This gear sits on the motor that turns a robot about its base. All distances are from the motor's mounting face.

The motor shaft is 35 mm across and 55 long, with a key 10 wide and 32 long centred at 31, and an M8 thread in its end. The gear drives a wheel of 128 teeth, module 2, 20°, that lies between 80 and 94 mm, on a centre distance of 150 mm. An oil seal for a 50 mm shaft runs on the gear between 6 and 18.5 mm. The gear goes in through a 58 mm hole, whose closed floor lies at 97 mm.

Peak torque is 61 N m, speed up to 3,840 rpm, in grease. The direction reverses all day. The motor goes in with its gear on. We build 1,200 robots a year.

The centre distance fixes 22 teeth. Their root is 39 mm across, but the keyway for a 35 mm shaft reaches 20.8 mm from the axis, so the teeth cannot sit over the shaft. They stand beyond its end, from 79 to 95 mm, 1 mm wider than the wheel on each side.

The hub is 50 mm, ground as the seal's track, with a cone at its front that opens the seal's lip. A 38 mm neck behind the teeth lets the hob run out.

One M8 screw through the middle draws the gear against the shaft's end. Its head is sunk 9 mm, because the floor is only 2 mm beyond the teeth. The blind bore ends in a groove 4 mm wide, where the slotting tool and the grinding wheel run out.

At 61 N m the teeth carry 2.8 kN, reversing. Hence 16MnCr5, hobbed and case-hardened, with the bore and the seal track ground.

The part in CadQuery (millimetres):

```python
"""Turn input gear."""

import math
import cadquery as cq

LEAD_IN = 0.5
CLEARANCE = 9
COUNTERBORE = 15


def polar(radius, angle):
    return (radius * math.cos(math.radians(angle)), radius * math.sin(math.radians(angle)))


BACKLASH = 0.04  # off each tooth, in modules; a motor's pinion may then stand 0.14 (elbow) to 0.22 too near its wheel
KEY_RELIEF = 4  # width of the groove in which a blind keyway ends


def half_tooth(module, count, radius, backlash, pressure_angle=20):
    """Half the angle that an involute tooth takes up at a radius."""
    at_pitch = math.radians(pressure_angle)
    pressure = math.acos(min(1, module * count / 2 * math.cos(at_pitch) / radius))
    return (math.pi / 2 - backlash) / count + math.tan(at_pitch) - at_pitch - math.tan(pressure) + pressure


def tooth_gaps(module, count, start, end, backlash=BACKLASH, pressure_angle=20):
    """What a hob takes from the blank; a tooth points along +x."""
    tip, root = module * (count + 2) / 2 + 0.15 * module, module * (count / 2 - 1.25)
    foot = module * count / 2 * math.cos(math.radians(pressure_angle))
    flank = [
        polar(radius, -math.degrees(math.pi / count - half_tooth(module, count, radius, backlash, pressure_angle)))
        for radius in (root, foot, (foot + tip) / 2, tip)
    ]
    p0, p1, p2, p3 = flank
    q0, q1, q2, q3 = [(u, -v) for u, v in flank]
    gap = (
        cq.Workplane("XY", origin=(0, 0, start - 0.2))
        .moveTo(*p0)
        .lineTo(*p1)
        .threePointArc(p2, p3)
        .lineTo(*q3)
        .threePointArc(q2, q1)
        .lineTo(*q0)
        .close()
        .extrude(end - start + 0.4)
    )
    return [gap.rotate((0, 0, 0), (0, 0, 1), (k + 0.5) * 360 / count) for k in range(count)]


# z = 0 is the motor's flange
module, count = 2, 22
start, teeth_start, end = 5, 79, 95
shaft, shaft_end = 35, 55
hub, sunk = 50, 9
key_width, key_height = 10, 8
key_floor = shaft / 2 - 5
key_roof = key_floor + key_height + 0.3

tip, root = module * (count + 2), module * (count - 3)
neck = shaft_end + 4.5  # the hob runs out behind the teeth
relief = math.ceil(math.hypot(2 * key_roof, key_width))
relief_start = shaft_end - KEY_RELIEF

# corners (diameter, z)
outside = [
    (hub - 2 * LEAD_IN, start),
    (hub, start + LEAD_IN),
    (hub, neck - 5.5),  # DIN 3760 lead: this hub is pushed through an oil seal
    (hub - 4, neck),
    (root, neck),
    (root, teeth_start),
    (tip, teeth_start),
    (tip, end - LEAD_IN),
    (tip - 2 * LEAD_IN, end),
]
inside = [
    (shaft + 2 * LEAD_IN, start),
    (shaft, start + LEAD_IN),
    (shaft, relief_start),
    (relief, relief_start),
    (relief, shaft_end),
    (CLEARANCE, shaft_end),
    (CLEARANCE, end - sunk),
    (COUNTERBORE, end - sunk),
    (COUNTERBORE, end - LEAD_IN),
    (COUNTERBORE + 2 * LEAD_IN, end),
]

gear = (
    cq.Workplane("XZ")
    .polyline([(diameter / 2, z) for diameter, z in outside + inside[::-1]])
    .close()
    .revolve(360, (0, 0, 0), (0, 1, 0))
)

for gap in tooth_gaps(module, count, teeth_start, end):
    gear = gear.cut(gap)

keyway = cq.Workplane("XY", origin=(0, 0, start)).box(
    key_roof, key_width, (relief_start + shaft_end) / 2 - start, centered=(False, True, False)
)

result = gear.cut(keyway)
```
